- We need an insulating layer between a block of forty cells and the wires that run up both its sides and bend in over its upper edges, at up to 42 V. The top needs covering too.
- Datum: mid-width and mid-depth of the block, at the axes of the top row. Cells are 18.4 mm across. The outer columns stand 30.3 mm either side of centre, and the bottom row is 181.8 mm down.
- Two plastic holders already cover the cell ends. Their inner edges are 51.5 mm apart.
- Side boards stand 43.8 mm from centre. The thickest wire between them and the cells is 3.7 mm.
- Above the cells, 2.3 mm is free, less a cable tie 1.2 mm thick.
- Two thin sensor wires come out between cells on the left, 90.9 mm down and 11 mm behind mid-depth.
- Wires are taped to this layer, and soldered right beside it once it is fitted.
- 30,000 a year.

Soldering beside the layer rules out a film that melts. Vulcanised fibre stands a brief touch of heat and resists chafing. At 0.25 mm it is thin enough for the sides: 43.8 - 39.5 = 4.3 mm is free beside the cells, so 4.05 mm remains for a 3.7 mm wire.

One self-adhesive strip goes over the top and down both sides, so there is no joint at the upper corners. It bends round the two corner cells at their own radius. The legs end 191 mm below the top row's axes, level with the underside of the bottom cells.

The strip is 50.5 mm wide, which leaves 0.5 mm to each holder, so it can be fitted after them.

A 9 mm hole in the left leg lets the sensor wires out. It is centred between two rows, where the round cells fall away: at its upper and lower edge they already lie 1.9 mm behind the paper. A steel-rule die cuts outline and hole together.

The part in OpenSCAD (millimetres):

```openscad
// Liner. Fish paper over the top and both sides of the cells; the top row's axes lie in z = 0.

$fn = 96;
eps = 0.01;

ROWS = 10;
COLUMNS = 4;
PITCH = 20.2;
CELL_D = 18.4;
COLUMN_X = [for (k = [0 : COLUMNS - 1]) (k - (COLUMNS - 1) / 2) * PITCH];
PAPER = 0.25;
LINER_W = 50.5;
LINER_LEG = 191;
SENSOR_Y = 11;
SENSOR_HOLE = 9;
SENSOR_DROP = (ROWS - 1) / 2 * PITCH;

// Outline around the cells, with rounded top corners and straight legs
module outline(radius, leg) {
    half_w = COLUMN_X[COLUMNS - 1] + radius;
    hull() {
        for (x = [COLUMN_X[0], COLUMN_X[COLUMNS - 1]])
            translate([x, 0]) circle(radius);
        translate([-half_w, -leg]) square([2 * half_w, leg]);
    }
}

module liner() {
    difference() {
        rotate([90, 0, 0])
            linear_extrude(LINER_W, center = true)
                difference() {
                    outline(CELL_D / 2 + PAPER, LINER_LEG);
                    outline(CELL_D / 2, LINER_LEG + eps);
                }

        // Sensor hole, through the -x side only
        translate([0, SENSOR_Y, -SENSOR_DROP])
            rotate([0, -90, 0])
                cylinder(d = SENSOR_HOLE, h = COLUMN_X[COLUMNS - 1] + CELL_D / 2 + PAPER + 1);
    }
}

liner();
```
